This is the hand lever that clamps a folding quadcopter arm open. It swings on a steel cross pin, 8.97 mm in diameter and 13 mm long; all positions count from that pin's axis with the lever shut. An M5 stud runs from the pin's middle straight down through a steel saddle, whose cheeks stand 13.4 mm apart. The saddle rests on springs of 1,800 N/mm.

Shut, the saddle's top must be held 7.4 mm below the axis, with the springs squeezed 0.2 mm. At 90° open the saddle must have risen 0.4 mm, and vibration must not open the lever. A lock pin, 3.02 mm in diameter and 24 long, is pressed in 12.6 mm toward the handle, pointing down; its tip sees 85 N sideways. The arm's top face lies 14.2 mm below the axis. Renters work it with bare fingers outdoors, and 8,000 are made a year.

A cam, a fork and a precise pin seat in one small, hard-used part call for milling, in 7075-T6 aluminium, anodised. The lever is 13 mm wide, which leaves 0.2 mm to each cheek.

The cam does the locking. Its flat lies 7.4 mm from the axis when shut, and the face that comes down at 90° lies at 7.0. The 6.3 mm round between them reaches 7.6, so opening must first squeeze the springs another 0.2 mm, to about 710 N. They therefore hold the lever shut.

A 5.6 mm slot forks the cam end, so the lever swings round the stud. The lock pin's seat is reamed to 3.00 mm for a 0.02 mm press fit and ends on a step left by the 2.8 mm drill. A 1.5 mm hole vents it. The handle reaches 57 mm from the axis for finger leverage, stays clear of the arm, and has a 29 x 7 mm slot.

The part in FreeCAD (millimetres):

```python
"""Lever. About its cross pin. Shut, its cam is past centre and lies on its flat. Upright, it frees the arm; further back, its heel stops it."""

import FreeCAD as App
import Part
from FreeCAD import Vector
from math import acos, sin, tan

CAM_R, CAM_OVER, CAM_DROP, HEEL_R, TOE, TOE_R = 6.3, 0.7, 1.1, 4.5, 7.3, 1
CAM_SHUT, CAM_OPEN = CAM_R + CAM_DROP, CAM_R + CAM_OVER
LEVER_W = 13
LEVER_L = 57
LEVER_TOP = 7.2
LEVER_TIP_R = 5
PIN_D = 9
FORK_W, FORK_TO, FORK_R, GRIP_SLOT, GRIP_SLOT_AT = 5.6, 9.5, 2.2, (29, 7), 39
INDEX_AT = 12.6
INDEX_HOLE = 3
INDEX_VENT = 1.5
INDEX_TOP = 6.1
INDEX_DRILL = 2.8
REAMER_SHORT = 0.5
LEVER_PROFILE = [(-CAM_OPEN, -CAM_SHUT, CAM_R), (TOE, -CAM_SHUT, TOE_R), (TOE, 0.8, 3.5), (27, 2, 30), (48, -6.6, 14), (LEVER_L, -6.6, 1),
                 (LEVER_L, -3.4, 1), (49, -3, 12), (27, 6.2, 35), (6, LEVER_TOP, 30), (-CAM_OPEN, LEVER_TOP, HEEL_R)]


def outline(corners):
    """A flat face through corners (x, y) or (x, y, radius)."""
    spots, bends, edges = [Vector(c[0], c[1], 0) for c in corners], [], []
    for k, p in enumerate(spots):
        r = corners[k][2] if len(corners[k]) > 2 else 0
        a, b = (spots[k - 1] - p).normalize(), (spots[(k + 1) % len(spots)] - p).normalize()
        half = acos(a.dot(b)) / 2
        bends.append((p + a * (r / tan(half)), p + (a + b).normalize() * (r / sin(half) - r), p + b * (r / tan(half))) if r else (p, p, p))
    for (start, middle, end), following in zip(bends, bends[1:] + bends[:1]):
        if (start - end).Length > 1e-6:
            edges.append(Part.Arc(start, middle, end).toShape())
        if (following[0] - end).Length > 1e-6:
            edges.append(Part.makeLine(end, following[0]))
    return Part.Face(Part.Wire(edges))


def prism(corners, start, end):
    """An outline extruded between two heights."""
    face = outline(corners)
    face.translate(Vector(0, 0, start))
    return face.extrude(Vector(0, 0, end - start))


def slot(length, width, x, start, end):
    """A round-ended slot along x, between two heights."""
    r, half = width / 2, (length - width) / 2
    a, b = Vector(x - half, -r, start), Vector(x + half, -r, start)
    c, d = Vector(x + half, r, start), Vector(x - half, r, start)
    wire = Part.Wire([
        Part.makeLine(a, b),
        Part.Arc(b, Vector(x + half + r, 0, start), c).toShape(),
        Part.makeLine(c, d),
        Part.Arc(d, Vector(x - half - r, 0, start), a).toShape(),
    ])
    return Part.Face(wire).extrude(Vector(0, 0, end - start))


lever = prism(LEVER_PROFILE, -LEVER_W / 2, LEVER_W / 2).rotated(Vector(0, 0, 0), Vector(1, 0, 0), 90)
lever = lever.common(prism([(-10, -LEVER_W / 2), (LEVER_L, -LEVER_W / 2, LEVER_TIP_R), (LEVER_L, LEVER_W / 2, LEVER_TIP_R), (-10, LEVER_W / 2)], -10, 10))

lever = lever.cut(prism([(-10, -FORK_W / 2), (FORK_TO, -FORK_W / 2, FORK_R), (FORK_TO, FORK_W / 2, FORK_R), (-10, FORK_W / 2)], -10, 10))
lever = lever.cut(slot(*GRIP_SLOT, GRIP_SLOT_AT, -10, 10))
lever = lever.cut(Part.makeCylinder(INDEX_VENT / 2, 20, Vector(INDEX_AT, 0, -10)))

for d, floor in ((INDEX_DRILL, INDEX_TOP), (INDEX_HOLE, INDEX_TOP - REAMER_SHORT)):  # the index pin is pressed into this reamed seat, down to its step
    lever = lever.cut(Part.makeCylinder(d / 2, floor, Vector(INDEX_AT, 0, 0)))

lever = lever.cut(Part.makeCylinder(PIN_D / 2, LEVER_W, Vector(0, -LEVER_W / 2, 0), Vector(0, 1, 0)))
sink_r = (PIN_D + 0.6) / 2
for way in (1, -1):
    lever = lever.cut(Part.makeCone(sink_r, 0, sink_r, Vector(0, way * LEVER_W / 2, 0), Vector(0, -way, 0)))

result = lever.removeSplitter()
Part.show(result)
```
